A robot's left thigh carries its knee drive on the outside, with live electronics on top. A cover must keep hands off and let heat out. Datum: thigh mid-plane, x outward, y rearward, z up from the hip.
- Thigh's outer face: x = 42. Below the drive its rear edge draws in, to y = 43 at z = −330 and y = 36 at z = −360. When the knee folds, the shin comes up behind this edge, out to x = 36. Knee axis at z = −400.
- Drive: centre y = 0, z = −252, 167 mm across, rear face at x = 82, with a rim 151 mm across that stands 1.5 mm proud of it; electronics reach x = 95 near its axis.
- Threads available: four M3 in the drive's rear face, on a 159 mm circle on the diagonals; two M3 in the thigh's face at y = ±26, z = −358.
- Two drive screws, 79.5 mm from the drive's centre and 22.5° either side of straight down, must be reachable with the cover on.
- A cable crosses the knee close to the thigh's face, below z = −396.
- Nothing beyond x = 120. Knocks and handling indoors. Two a year.

Two covers a year rule out a mould, and the shape is a deep shell with inside posts, so I print it in PA12 powder. No support has to be cut away inside.

The skin is 2.2 mm thick at the sides, 2.0 mm at the bevel and 2.3 to 2.5 mm on the outer face. It follows the drive with about 3 mm of air, tapers towards the knee and bulges to x = 99, just clear of the electronics. Six posts, 10 mm thick, reach in to the given threads; the four on the drive neck down to 7.6 mm for the last 2 mm, to clear its rim. Their screw heads sit deep in wells on a 3 mm floor, so short M3 x 8 screws do everywhere and nothing stands proud.

Sixteen slots, 4.5 mm wide, vent the drive's electronics, with more slots at the top and along the front edge so that warm air can rise through. Two 5 mm holes pass a key to the drive's lowest screws. At the bottom the rim is cut back 9.5 mm from the thigh's face, which leaves the knee cable free to bend.

Below the drive the rear wall stands up to 16 mm clear of the thigh's edge. Without a floor a finger can get in there from behind, and the folding shin can trap it. So a floor 2.2 mm thick, from x = 42 outward, closes this gap from z = −291, just above where it opens, down to −396. It laps at least 1 mm over the thigh's edge, stays 3.5 mm clear of the drive, and leaves 6 mm to the folded shin.

CAD program (CadQuery, mm):

```python
"""Left outer thigh cover."""

from math import acos, cos, degrees, radians, sin
import cadquery as cq

THIGH = 400
KNEE_DRIVE_Z = -252
RIBS = 159
DRIVE_LEN = 40
THIGH_R = 88
THIGH_TOP = -162
OUTER_FACE = 42
COVER_X = 99
OUTER_COVER_SCREWS = [(-26, -358), (26, -358)]
M3_CLEARANCE, M3_HEAD = 3.4, 6.1
KNEE, KNEE_DRIVE = (0, -THIGH), (0, KNEE_DRIVE_Z)


def polar(r, angle, centre=(0, 0)):
    return centre[0] + r * cos(radians(angle)), centre[1] + r * sin(radians(angle))


def across(x, centre=(0, 0)):
    """A workplane across the X axis, with y and z as its local axes."""
    return cq.Workplane("YZ", origin=(x, centre[0], centre[1]))


def cap_ribs(x):
    return across(x, KNEE_DRIVE).polarArray(RIBS / 2, 45, 360, 4)


def slots(plane, width, rows, turn=0):
    """Slots of one width; each row is (u, v, length)."""
    for u, v, length in rows:
        plane = plane.moveTo(u, v).slot2D(length, width, turn)
    return plane


def plan(x, inset, r, blend=12):
    """Two circles and their tangents, merged with a round-cornered box at the top."""
    big, small = THIGH_R + 1 - inset, 31 - inset
    half, top = 55 - inset, THIGH_TOP - 0.5 - inset
    tangent = degrees(acos((big - small) / (THIGH + KNEE_DRIVE_Z))) - 90
    meet = degrees(acos((half + blend) / (big + blend)))
    centre = polar(big + blend, meet, KNEE_DRIVE)

    corner = polar(r, 45, (half - r, top - r))
    hollow = polar(blend, 180 + meet / 2, centre)
    shoulder = polar(big, meet, KNEE_DRIVE)
    flank = polar(big, (meet + tangent) / 2, KNEE_DRIVE)
    back = polar(big, tangent, KNEE_DRIVE)
    tip = polar(small, tangent, KNEE)

    def left(p):
        return -p[0], p[1]

    return (
        across(x)
        .moveTo(r - half, top)
        .lineTo(half - r, top)
        .threePointArc(corner, (half, top - r))
        .lineTo(half, centre[1])
        .threePointArc(hollow, shoulder)
        .threePointArc(flank, back)
        .lineTo(*tip)
        .threePointArc((0, -THIGH - small), left(tip))
        .lineTo(*left(back))
        .threePointArc(left(flank), left(shoulder))
        .threePointArc(left(hollow), (-half, centre[1]))
        .lineTo(-half, top - r)
        .threePointArc(left(corner), (r - half, top))
        .close()
        .val()
    )


def outer_cover_body(wall):
    """The skin of the outer thigh cover, or the room inside it."""
    sections = [plan(x, wall + inset, 8 - wall) for x, inset in ((OUTER_FACE, 0), (88, 0), (COVER_X + 1, 5))]
    crown = (
        cq.Workplane("XZ")
        .spline([(x - wall * 1.15, z) for x, z in ((90, -160), (98, -215), (COVER_X, -260), (96, -325), (77, -385), (52, -434))])
        .lineTo(30, -434)
        .lineTo(30, -160)
        .close()
        .extrude(100, both=True)
    )
    return cq.Workplane(obj=cq.Solid.makeLoft(sections, True)).intersect(crown)


grille = [(y * (half + 2) / 2, KNEE_DRIVE_Z + z, half - 2) for y in (-1, 1)
          for z, half in ((35, 26), (25, 40), (15, 46), (5, 48), (-5, 48), (-15, 46), (-25, 40), (-35, 26))]

# a floor keeps fingers out at the rear
floor = (
    across(OUTER_FACE)
    .polyline([(26, -THIGH), (90, -THIGH), (90, -280), (52, -280)])
    .close()
    .extrude(2.2)
    .cut(across(OUTER_FACE, KNEE_DRIVE).circle(THIGH_R - 1).extrude(2.2))  # it ends short of the drive
)

rib_x = OUTER_FACE + DRIVE_LEN
posts = (
    cap_ribs(rib_x).circle(7.6 / 2).extrude(2)
    .union(cap_ribs(rib_x + 2).circle(10 / 2).extrude(20))
    .union(across(OUTER_FACE).pushPoints(OUTER_COVER_SCREWS).circle(10 / 2).extrude(COVER_X - OUTER_FACE))
    .union(floor)
    .intersect(outer_cover_body(1))
)

part = outer_cover_body(0).cut(outer_cover_body(2.2)).union(posts)

# screws into the drive and into the thigh
part = (
    part
    .cut(cap_ribs(rib_x).circle(M3_CLEARANCE / 2).extrude(22))
    .cut(cap_ribs(rib_x + 3).circle(M3_HEAD / 2).extrude(19))
    .cut(across(OUTER_FACE).pushPoints(OUTER_COVER_SCREWS).circle(M3_CLEARANCE / 2).extrude(COVER_X - OUTER_FACE))
    .cut(across(OUTER_FACE + 3).pushPoints(OUTER_COVER_SCREWS).circle(M3_HEAD / 2).extrude(COVER_X - OUTER_FACE - 3))
)

part = part.cut(slots(across(94), 4.5, grille).extrude(COVER_X + 2 - 94))

# a key reaches the drive's two lowest screws
part = part.cut(
    across(86)
    .pushPoints([polar(RIBS / 2, a, KNEE_DRIVE) for a in (-112.5, -67.5)])
    .circle(5 / 2)
    .extrude(COVER_X + 2 - 86)
)

part = part.cut(
    slots(across(84), 11, [(-27, THIGH_TOP - 10, 28), (27, THIGH_TOP - 10, 28)]).extrude(COVER_X + 2 - 84)
)
part = part.cut(
    slots(
        cq.Workplane("XZ", origin=(0, -45, 0)),
        4,
        [(72, -240, 84), (80, -305, 44), (72, -312, 44), (64, -312, 56)],
        turn=90,
    ).extrude(50)
)

# for the knee's cable
part = part.cut(across(OUTER_FACE).center(0, -THIGH - 18).rect(90, 44).extrude(9.5))

result = part
```
